We need 9,000 propellers a year that lift when turning clockwise, seen from above. Three of them fly on each six-rotor craft. The other three rotors turn anticlockwise, and their motors have the same seat and boss.

The motor's seat for the hub is 12 mm across. From it rises a boss 7.85 mm in diameter and 5 mm high, with two flats 6.85 mm apart that give the drive. A 12 mm washer and a nut with M6 thread clamp the hub from above; the stud reaches 17 mm above the seat.

In hover each propeller must lift 3.9 N at about 5,200 rpm for 0.07 N m. The motor peaks at 0.12 N m and can't exceed 10,200 rpm.

Neighbouring hubs are 332.5 mm apart, and the circles must stay 60 mm clear of each other. The motor's bell, 28 mm across, comes up to 1.7 mm below the hub's seat. Plugs and leads on the arm come up to 20 mm below the hub's seat. Our moulds take parts up to 260 mm long. Stations will treat it as a spare, so it has to be cheap.

A large propeller needs the least power to hover. The spacing would allow 272 mm and the mould 260 mm; I take 254 mm. The pitch of 114 mm gives a pitch speed of 9.9 m/s at 5,200 rpm.

At 9,000 a year, and as a cheap spare, it is injection moulded. PA6-GF30 keeps thin blades stiff.

The two blades are widest, 29 mm, at 55 mm radius. They thin from 3.6 mm at the root to 1 mm at the tip, and their edges keep 0.8 mm so that the mould fills. The lowest edge hangs about 7 mm under the hub's seat, well above the leads. That is at 38 mm radius; over the motor's bell the blades stay above the seat.

The hub is 15 mm across, a little more than the washer, and 7 mm high. That is 2 mm more than the boss, so the nut clamps plastic and not the boss. Its 8 mm hole with flats 7 mm apart slips over the boss with 0.15 mm of play. The hub's rim tapers both ways from the middle for release.

The propeller also fits the motors that turn anticlockwise, where it would push down and tip the craft over at take-off. So the top of each blade has the letters CW, 4 mm high and raised 0.3 mm, at about 30 mm radius; alike on both blades, they keep the balance. They can't stop a wrong fitting: whoever fits a propeller must check them against the way its motor turns.

The model, in FreeCAD:

```python
"""Propeller CW."""

import math
import FreeCAD as App
import Part
from FreeCAD import Vector

DRAFT = 1
BOSS_D = 8
BOSS_FLATS = 7
PROP_D, PROP_PITCH, HUB_D, HUB_H, BLADE_LAND = 254, 114, 15, 7, 0.8
BLADE_ROWS = [(5, 8.5, 3.6), (13, 12, 3.2), (24, 19, 2.8), (38, 26, 2.5), (55, 29, 2.2), (75, 27, 1.9),
              (95, 22.5, 1.6), (112, 17, 1.3), (122, 12, 1.1), (PROP_D / 2, 6, 1)]  # radius, width in plan, thickness
BLADE_ROOT_BLEND, BLADE_EDGE_Z = 38, 6
# Letters that mark the hand: their lower left corner on the blade, their rise above it, and their outlines
MARK_AT, MARK_H = (25.6, -2), 0.3
LETTER_C = [(0, 0, 1.2), (2.8, 0), (2.8, 0.7), (0.7, 0.7, 0.5), (0.7, 3.3, 0.5), (2.8, 3.3), (2.8, 4), (0, 4, 1.2)]
LETTER_W = [(3.6, 4), (4.7, 0), (5.5, 0), (6.2, 2.55), (6.9, 0), (7.7, 0), (8.8, 4),
            (8, 4), (7.3, 1.45), (6.6, 4), (5.8, 4), (5.1, 1.45), (4.4, 4)]


def outline(points):
    """A polygon whose corners (x, y) or (x, y, radius) are rounded."""
    corners = [Vector(p[0], p[1], 0) for p in points]
    bends = []  # the points where each corner starts, is halfway and ends
    for i, corner in enumerate(corners):
        radius = points[i][2] if len(points[i]) == 3 else 0
        if not radius:
            bends.append((corner, corner, corner))
            continue
        u = (corners[i - 1] - corner).normalize()
        v = (corners[(i + 1) % len(corners)] - corner).normalize()
        half = u.getAngle(v) / 2
        bends.append((corner + u * (radius / math.tan(half)),
                      corner + (u + v).normalize() * (radius / math.sin(half) - radius),
                      corner + v * (radius / math.tan(half))))
    edges = []
    for point, bend, following in zip(points, bends, bends[1:] + bends[:1]):
        if len(point) == 3 and point[2]:
            edges.append(Part.Arc(*bend).toShape())
        edges.append(Part.LineSegment(bend[2], following[0]).toShape())
    return Part.Face(Part.Wire(edges))


def blade_line(radius, width, thick, hand, side):
    """Points across a blade from the leading edge: its back (side 1), its face (-1) or its camber line (0)."""
    rise = PROP_PITCH / (2 * math.pi * max(radius, BLADE_ROOT_BLEND)) * min(1, 0.3 + 0.9 * radius / BLADE_ROOT_BLEND)
    edge, points = min(HUB_H / 2 + 0.45 * rise * width, BLADE_EDGE_Z), []
    for s in (0, 0.08, 0.2, 0.35, 0.55, 0.78, 1):
        swell = 4 * s ** 0.65 * (1 - s ** 0.65)
        camber = 0.16 * width * s * (1 - s) * min(1, radius / BLADE_ROOT_BLEND)
        points.append(Vector(radius, hand * width * (0.45 - s), edge - rise * width * s + camber + side * (BLADE_LAND + (thick - BLADE_LAND) * swell) / 2))
    return points


def blade_section(row, hand):
    back, face = blade_line(*row, hand, 1), blade_line(*row, hand, -1)
    steps = [abs(p.y - back[0].y) / row[1] for p in back]
    back_curve, face_curve = Part.BSplineCurve(), Part.BSplineCurve()
    back_curve.interpolate(Points=back, Parameters=steps)
    face_curve.interpolate(Points=face, Parameters=steps)
    return Part.Wire([back_curve.toShape(), Part.LineSegment(back[-1], face[-1]).toShape(),
                      face_curve.toShape(), Part.LineSegment(face[0], back[0]).toShape()])


def raised(letter, blade):
    """A letter that follows the blade's back; its sides run along the mould's pull."""
    profile = outline(letter)
    profile.translate(Vector(*MARK_AT, -HUB_H))
    return blade.translated(Vector(0, 0, MARK_H)).common(profile.extrude(Vector(0, 0, 2 * HUB_H)))


hand = -1

lean = HUB_H / 2 * math.tan(math.radians(2 * DRAFT))
blade = Part.makeLoft([blade_section(row, hand) for row in BLADE_ROWS], True, False, False, 8)

half_section = [(0, 0), (HUB_D / 2 - lean, 0), (HUB_D / 2, HUB_H / 2), (HUB_D / 2 - lean, HUB_H), (0, HUB_H), (0, 0)]
hub = Part.Face(Part.makePolygon([Vector(0, r, z) for r, z in half_section]))
hub = hub.revolve(Vector(0, 0, 0), Vector(0, 0, 1), 360)

letters = [raised(letter, blade) for letter in (LETTER_C, LETTER_W)]
pieces = [blade] + letters
pieces += [piece.rotated(Vector(0, 0, 0), Vector(0, 0, 1), 180) for piece in pieces]
prop = hub.multiFuse(pieces)

# The cylinder's seam is turned to the side that the flats cut away
boss = Part.makeCylinder(BOSS_D / 2, HUB_H).rotated(Vector(0, 0, 0), Vector(0, 0, 1), 90)
boss = boss.common(Part.makeBox(2 * BOSS_D, BOSS_FLATS, HUB_H, Vector(-BOSS_D, -BOSS_FLATS / 2, 0)))

result = prop.cut(boss)
Part.show(result)
```
